Four of these hang the cargo latch of a delivery drone below its hub, so 160 a year. Each stands upright between two flat plates 114 mm apart. An M4 bolt comes down through the upper plate and reaches 11.6 mm into the post. An M4 screw comes up through the lower plate and reaches 8 mm in. Both lie on the post's axis.

The worst load comes when a fall is arrested: the loaded box then pulls 300 N, or 75 N of tension on each post. The fitter has to hold the post still while tightening either end, with wiring close by. It works outdoors, in damp air.

Strength hardly matters here. The section round the thread is about 43 mm², so 75 N gives under 2 MPa. What decides the shape is the thread and the fitter's spanner.

I use hexagon bar, 8 mm across flats, in 6061-T6. An ordinary spanner holds it anywhere along its length, and 2 mm of wall is left round an M4 thread at the flats. The bar is sawn, then faced to 114 mm, drilled and tapped from each end, and anodised against the damp.

Both ends are the same, so it cannot be fitted upside down. The threads run 13 mm deep, which takes the 11.6 mm bolt without bottoming. The drill goes 2.5 mm further to give the tap room, and a small chamfer leads each screw in.

The model, in build123d:

```python
"""Post."""

from build123d import *

LEAD_IN = 0.4
POST_AF = 8
POST_L = 114
POST_TAP = 13
DOWN = (Align.CENTER, Align.CENTER, Align.MAX)
FLIP = Rot(180, 0, 0)


def lead_in(d, size=LEAD_IN):
    """Chamfers the mouth of a hole that runs down from the current locations."""
    Cone(d / 2 - size, d / 2 + size, 2 * size, align=DOWN, mode=Mode.SUBTRACT)


POST_DRILL = POST_TAP + 2.5

with BuildPart() as post:
    with BuildSketch():
        RegularPolygon(POST_AF / 2, 6, major_radius=False)
    extrude(amount=POST_L)
    with Locations(Pos(0, 0, POST_L), FLIP):
        Cylinder(2, POST_TAP, align=DOWN, mode=Mode.SUBTRACT)  # M4
        Cylinder(1.65, POST_DRILL, align=DOWN, mode=Mode.SUBTRACT)
        lead_in(4)

result = post.part
```
